- Datum: centre of a toy car's body, x to the tail, y up, z outward; mm.
- This piece is the floor under a soft pad that covers the charging socket and power button. It also has to clamp the pad.
- Side panel: inner face z 18.4; round-ended opening 19 x 13.2 at (-14.9, 0). Posts Ø4.2, a little thicker at the root, reach z 13.1 at (-16, ±8.9). Pins Ø1.6 reach z 15.8 at (-10.5, ±8.2).
- Pad: underside z 18.8. Two wings, 5.6 wide and 1 thick, lie against the panel's inner face from y ±4 to ±10.4 at x -10.5, with eyes on the pins.
- Port board: 15.5 x 23, centred at x -16, outer face z 13.1. Screws draw it onto the posts.
- USB socket: 3.26 x 8.94 at x -19, top z 18.6. Button plunger: Ø3.2 at x -12.2.
- The plug may press on the floor with 50 N.
- 200,000 a year, indoors.

The board's screws already pull toward the panel, so the bezel simply stands between the two and turns that pull into a clamp. Its jaws lie 0.85 mm behind the panel, and the 1 mm wings are squeezed by 0.15 mm.

It stands on the board on two hollow posts and a front rib, and these pass on a plug's 50 N. The posts' 1.7 mm holes take the panel's pins, which locate bezel and pad together.

A flange 1.1 mm thick reaches 1.2 mm past the opening, except at the wings and posts, and bears on the panel. Inside it the floor rises 0.4 mm into the opening, to meet the pad's underside. The socket has 0.2 mm of room on each side, and a 5 mm hole clears the plunger.

All of this draws along z, so an ABS injection moulding needs no slides.

CAD program (CadQuery, mm):

```python
"""Port bezel. The floor under the pad. It stands on the port board, whose screws draw its jaws down on the pad's wings."""

import math
import cadquery as cq

DRAFT = 0.6  # degrees, on ribs, bosses and pockets
SLOPE = math.tan(math.radians(DRAFT))
FIT = 0.1
BODY_SIDE = 20
BOSS_D = 4.2
PANEL_T = 1.6
PANEL_BACK = BODY_SIDE - PANEL_T
PAD_X = -14.9
PAD_LONG = 19
PAD_HIGH = 13.2
PAD_FLOOR, BEZEL_T = 18.8, 1.1
KEY_X = -12.2
KEY_HOLE_D = 5
SQUEEZE = 0.15
WING_X, WING_WIDE, WING_T, WING_FROM, WING_TO = -10.5, 5.6, 1, 4, 10.4  # the pad's two wings behind the panel
WING_PINS, WING_PIN_D = [(WING_X, side * 8.2) for side in (-1, 1)], 1.6
BOARD_T = 1
PORT_X = -16
PORT_BACK = 12.1
PORT_LONG = 15.5
PORT_SCREW_Z = 8.9
USB_X = -19
USB_LONG = 8.94
USB_WIDE = 3.26


def rib(x0, x1, y0, y1, tip, root):
    """A drafted block along z, with these sizes at its tip."""
    grow = 2 * SLOPE * abs(tip - root)
    plane = cq.Plane(((x0 + x1) / 2, (y0 + y1) / 2, root), (1, 0, 0), (0, 0, tip - root))
    return (
        cq.Workplane(plane)
        .rect(abs(x1 - x0) + grow, abs(y1 - y0) + grow)
        .extrude(abs(tip - root), taper=DRAFT)
    )


def boss(x, y, d, tip, root):
    """A drafted post or core pin along z, with this diameter at its tip."""
    high = abs(tip - root)
    post = cq.Solid.makeCone(
        d / 2 + SLOPE * high, d / 2, high, cq.Vector(x, y, root), cq.Vector(0, 0, tip - root)
    )
    return cq.Workplane(obj=post)


def bore(x, y, d, mouth, floor, lead=0.3, narrows=0.0):
    """A hole along z with a lead-in at its mouth; it is straight unless its radius narrows toward the floor."""
    deep = abs(mouth - floor)
    # local y runs from the mouth to the floor
    return (
        cq.Workplane(cq.Plane((x, y, mouth), (1, 0, 0), (0, mouth - floor, 0)))
        .polyline([(0, 0), (d / 2 + lead, 0), (d / 2, lead), (d / 2 - narrows, deep), (0, deep)])
        .close()
        .revolve(360, (0, 0, 0), (0, 1, 0))
    )


def pad(z, high, grow=0.0):
    return (
        cq.Workplane("XY", origin=(PAD_X, 0, z))
        .slot2D(PAD_LONG + 2 * grow, PAD_HIGH + 2 * grow)
        .extrude(high)
    )


def wings(z, high, grow=0.0):
    return (
        cq.Workplane("XY", origin=(0, 0, z))
        .pushPoints([(WING_X, side * (WING_FROM + WING_TO) / 2) for side in (-1, 1)])
        .rect(WING_WIDE + 2 * grow, WING_TO - WING_FROM + 2 * grow)
        .extrude(high)
        .edges("|Z")
        .fillet(0.5 + grow)
    )


back, jaw, board = PANEL_BACK - BEZEL_T, PANEL_BACK - WING_T + SQUEEZE, PORT_BACK + BOARD_T

bezel = (
    pad(back, BEZEL_T, 1.2)
    .union(pad(PANEL_BACK, PAD_FLOOR - PANEL_BACK, -FIT))
    .union(wings(jaw - BEZEL_T, BEZEL_T, 0.8))
    .cut(wings(jaw, PAD_FLOOR - jaw, 0.2))
)
for x, y in WING_PINS:
    bezel = bezel.union(boss(x, y, WING_PIN_D + 2, board, jaw - BEZEL_T))
bezel = bezel.union(rib(PORT_X - PORT_LONG / 2 + 0.3, PORT_X - PORT_LONG / 2 + 1.3, -2.5, 2.5, board, back))
for x, y in WING_PINS:
    bezel = bezel.cut(bore(x, y, WING_PIN_D + FIT, jaw, board, 0.2))
for side in (-1, 1):
    bezel = bezel.cut(boss(PORT_X, side * PORT_SCREW_Z, BOSS_D + 2 * FIT, board, PANEL_BACK))

usb_hole = (
    cq.Workplane("XY", origin=(USB_X, 0, back))
    .rect(USB_WIDE + 0.4, USB_LONG + 0.4)
    .extrude(PAD_FLOOR - back)
    .edges("|Z")
    .fillet(1.4)
)
key_hole = cq.Workplane("XY", origin=(KEY_X, 0, back)).circle(KEY_HOLE_D / 2).extrude(PAD_FLOOR - back)

result = bezel.cut(usb_hole).cut(key_hole)
```
